Without tools, a child has to free the battery cover of a model truck, and the piece that holds it down must not get lost. That piece is yours: 20,000 a year.

Datum: the rear post's axis, z = 0 on the cover's flat top, x forward, in mm. The post is 4.8 thick and ends at z = 3.7 under an 8 mm washer head. The roof it stands on lies at z = -1.7; the battery cover starts at x = 7.3. At x = 94.3 stands a turning latch with a 7.8 mm round body. Its lever's underside is at z = 3.7; its body and the lever's tip rise to z = 10.7. Open, the lever points back along x: 3.8 wide, with a 4.6 wide tip that reaches 14.6 from the axis. Your piece must then lift off over it. Shut, it points 42° to the right of forward, and a spring presses a V-shaped ridge under it, 0.8 deep, 2.6 wide at the top, 1 at the bottom and reaching 5.9 from the axis, downward with 7.5 N; give that ridge a place to rest.

In a roll-over the battery and its cover push up with about 10 N at mid-length. Used outdoors.

This is a beam between two posts. Ten newtons in the middle make 10 x 94.3 / 4 = 236 N mm. The two rails beside the windows, each about 4 x 3.5 mm, then see some 15 MPa, which damp nylon stands, and nylon also takes the tilting at every battery change. The strap is widest in the middle, about 19 mm, where the bending is greatest. It is 3.5 mm thick, which leaves 0.2 mm under the lever.

The rear eye is closed, so the strap stays on the truck. At 5.3 mm it is loose enough on its post for the front to lift.

The front eye is a keyhole: an 8.1 mm hole for the latch's body, then a 4.2 mm slot that runs into the nearest window. The open lever and its wider tip pass through there. An 11.6 mm boss surrounds the hole, with a V notch cut 0.7 mm into its top at 42°. The sprung ridge drops into it and holds the latch shut.

The part in FreeCAD (millimetres):

```python
"""Battery strap. x is forward and z up; the brief's datum lies at x = -81.3, y = 0, z = 77."""

from math import radians, sin, tan

import FreeCAD as App
import Part
from FreeCAD import Vector

DRAFT = 1
PLAY = 0.2  # end play of moulded hinges
LID_TOP = 77
STRAP_X = (-81.3, 13)
STRAP_T = 3.5
STRAP_PIVOT = 4.8
LATCH_Z = LID_TOP + STRAP_T + PLAY
LATCH_D = 7.8
LATCH_SHUT = -42


def outline(corners, z, inset=0):
    """A wire at height z through corners (x, y) or (x, y, radius), moved inwards by inset."""
    points, runs = [Vector(c[0], c[1], z) for c in corners], []
    for k, corner in enumerate(corners):
        p, r = points[k], corner[2] - inset if len(corner) > 2 else 0
        a = (points[k - 1] - p).normalize()
        b = (points[(k + 1) % len(points)] - p).normalize()
        half = a.getAngle(b) / 2
        inwards = (a + b).normalize()
        p = p + inwards * (inset / sin(half))
        runs.append([p + a * (r / tan(half)), p + inwards * (r / sin(half) - r), p + b * (r / tan(half))] if r else [p])
    edges = []
    for run, following in zip(runs, runs[1:] + runs[:1]):
        if len(run) == 3:
            edges.append(Part.Arc(*run).toShape())
        edges.append(Part.LineSegment(run[-1], following[0]).toShape())
    return Part.Wire(edges)


def about_x(half):
    """Corners of an outline that is symmetric about the x axis."""
    return [*half, *[(c[0], -c[1], *c[2:]) for c in reversed(half) if c[1]]]


def oblong(x0, x1, y0, y1):
    return [(x0, y0), (x1, y0), (x1, y1), (x0, y1)]


def prism(corners, start, end, draft=DRAFT, inset=0):
    """An outline extruded along z, narrowing from start by the draft."""
    base = outline(corners, start, inset)
    if not draft:
        return Part.Face(base).extrude(Vector(0, 0, end - start))
    narrowing = abs(end - start) * tan(radians(draft))
    return Part.makeLoft([base, outline(corners, end, inset + narrowing)], True, True)


def post(d, at, start, end, draft=0):
    """A round boss or hole from start to end, d across at start."""
    length = abs(end - start)
    base, way = Vector(*at, start), Vector(0, 0, 1 if end > start else -1)
    if draft:
        return Part.makeCone(d / 2, d / 2 - length * tan(radians(draft)), length, base, way)
    return Part.makeCylinder(d / 2, length, base, way)


def latch_ridge(depth, reach):
    """The V under the latch's lever, along x from its axis."""
    corners = [(1.3, 0), (1.3 - depth, -depth), (depth - 1.3, -depth), (-1.3, 0), (1.3, 0)]
    profile = Part.makePolygon([Vector(0, y, z) for y, z in corners])
    return Part.Face(profile).extrude(Vector(reach, 0, 0))


(a, b), low, top = STRAP_X, LID_TOP, LID_TOP + STRAP_T
middle = (a + b) / 2


def half(x):
    return 9.6 - 4.6 * ((x - middle) / (b - middle)) ** 2 * 0.5 - 2.3 * abs(x - middle) / (b - middle)


def cell(x0, x1):
    return about_x([(x0, half(x0) - 3.3, 1), (x1, half(x1) - 3.3, 1)])


strap = prism(about_x([(a - 4.6, 4.7, 4.4), (middle, 10.4, 150), (b + 2, 4.7, 3)]), low, top)
strap = strap.fuse(post(LATCH_D + 3.8, (b, 0), low, top, DRAFT)).removeSplitter()
for x0, x1 in ((a + 7, middle - 1.2), (middle + 1.2, b - 7)):
    strap = strap.cut(prism(cell(x0, x1), top, top - 1.3, draft=0))
for x0, x1 in ((a + 7.4, -63.5), (-58, middle - 1.6), (middle + 2.4, -9.3), (-4.4, b - 7.4)):
    strap = strap.cut(prism(cell(x0, x1), top, low, inset=0.7))
for x in (-60.7, -6.8):
    strap = strap.cut(post(2.4, (x, 0), top, top - 2.2))

# Both eyes are closed. The rear one is loose enough to tilt, so that the keyhole lifts off the open latch and the strap swings aside
strap = strap.cut(post(STRAP_PIVOT + 0.5, (a, 0), low, top, -DRAFT))
strap = strap.cut(post(LATCH_D + 0.3, (b, 0), low, top, -DRAFT))
strap = strap.cut(prism(oblong(b - 10, b, -2.1, 2.1), low, top, draft=-DRAFT))

latch = App.Placement(Vector(b, 0, LATCH_Z), App.Rotation(Vector(0, 0, 1), LATCH_SHUT))
strap = strap.cut(latch_ridge(PLAY + 0.7, LATCH_D).transformed(latch.toMatrix()))

result = strap.removeSplitter()
Part.show(result)
```
